A tiny brushed motor drives a small legged robot, and I need the gear for its shaft. The shaft is steel, 1.0 mm in diameter and plain. Its rear end is bare, flush with the motor's open rear bush. The mate is an acetal wheel of 30 teeth, module 0.3, 20°, profile shift −0.3, face 1.2 mm, with its axis 6.0 mm away. Measured back from the shaft's end, the wheel's face lies between 0.3 and 1.5 mm, and a plate starts at 1.8 mm.

The gear goes on before the motor is mounted, so it then has to pass through the motor's 4.02 mm seat in the frame. It runs at 15,000 rpm, 20,000 unloaded, with 0.3 mN m running and 0.8 mN m at stall. Dry indoor use, 20 a year.

The 6.0 mm centres leave ten teeth beside the wheel's thirty. A profile shift of +0.3 matches the mate and thickens the roots of so small a gear. The tip diameter comes to 3.78 mm, so it passes the 4.02 mm seat with 0.12 mm all round.

I make it 1.5 mm wide, wider than the 1.2 mm wheel. Set 0.1 mm in from the shaft's end, it overlaps the wheel on both sides, so small errors in position cost no tooth width. It also stays 0.2 mm off the plate.

It is turned and hobbed from brass C360, which runs well against acetal. The bore is reamed 0.98 mm and pressed on the shaft, 0.02 mm tight. That is 2% of the diameter, so the brass yields round the bore and grips with up to about 280 MPa. Even at 50 MPa and a friction of 0.1 the fit holds about 12 mN m, far above the 0.8 at stall. Pressing it on can take some 130 N, so an anvil has to back the shaft itself at its rear end, not the motor's can. About 0.7 mm of metal remains between bore and tooth root.

The part in FreeCAD (millimetres):

```python
"""Motor pinion. z = 0 is its outer face, 0.1 mm in from the shaft's end, and z runs back toward the motor."""

import FreeCAD as App
import Part
from FreeCAD import Vector
from math import acos, cos, pi, radians, sin, tan

WIRE_D = 1.0  # the motor's shaft
END_PLAY = 0.1
PRESS = 0.02
PRESS_BORE = WIRE_D - PRESS  # reamed
MODULE, SHIFT, BACKLASH = 0.3, 0.3, 0.03
PINION_TEETH = 10
WHEEL_W = 1.2


def tip_d(teeth, shift, module=MODULE):
    return module * (teeth + 2 + 2 * shift)


def teeth_outline(teeth, shift, module=MODULE):
    """Involute teeth of 20 degrees, one of them on +x."""
    pressure, pitch_r = radians(20), module * teeth / 2
    base_r, tip_r = pitch_r * cos(pressure), tip_d(teeth, shift, module) / 2
    root_r = tip_r - 2.25 * module
    involute = lambda a: tan(a) - a
    half_at_pitch = (module * (pi / 2 + 2 * shift * tan(pressure)) - BACKLASH) / (2 * pitch_r)
    half = lambda r: half_at_pitch + involute(pressure) - involute(acos(min(base_r / r, 1)))
    spot = lambda r, a: Vector(r * cos(a), r * sin(a), 0)
    low_r = max(base_r, root_r)
    radii = (low_r, (2 * low_r + tip_r) / 3, tip_r)
    edges = []
    for k in range(teeth):
        mid = 2 * pi * k / teeth
        start, end = mid - half(low_r), mid + half(low_r)
        rising = [spot(r, mid - half(r)) for r in radii]
        falling = [spot(r, mid + half(r)) for r in reversed(radii)]
        if low_r > root_r:
            edges.append(Part.LineSegment(spot(root_r, start), rising[0]).toShape())
        edges.append(Part.Arc(*rising).toShape())
        edges.append(Part.LineSegment(rising[-1], falling[0]).toShape())
        edges.append(Part.Arc(*falling).toShape())
        if low_r > root_r:
            edges.append(Part.LineSegment(falling[-1], spot(root_r, end)).toShape())
        edges.append(Part.LineSegment(spot(root_r, end), spot(root_r, start + 2 * pi / teeth)).toShape())
    return Part.Face(Part.Wire(edges))


def gear(teeth, shift, width, bore):
    """Teeth from z = 0 to width."""
    wheel = teeth_outline(teeth, shift).extrude(Vector(0, 0, width))
    return wheel.cut(Part.makeCylinder(bore / 2, width + 2, Vector(0, 0, -1)))


result = gear(PINION_TEETH, SHIFT, WHEEL_W + 3 * END_PLAY, PRESS_BORE)
Part.show(result)
```
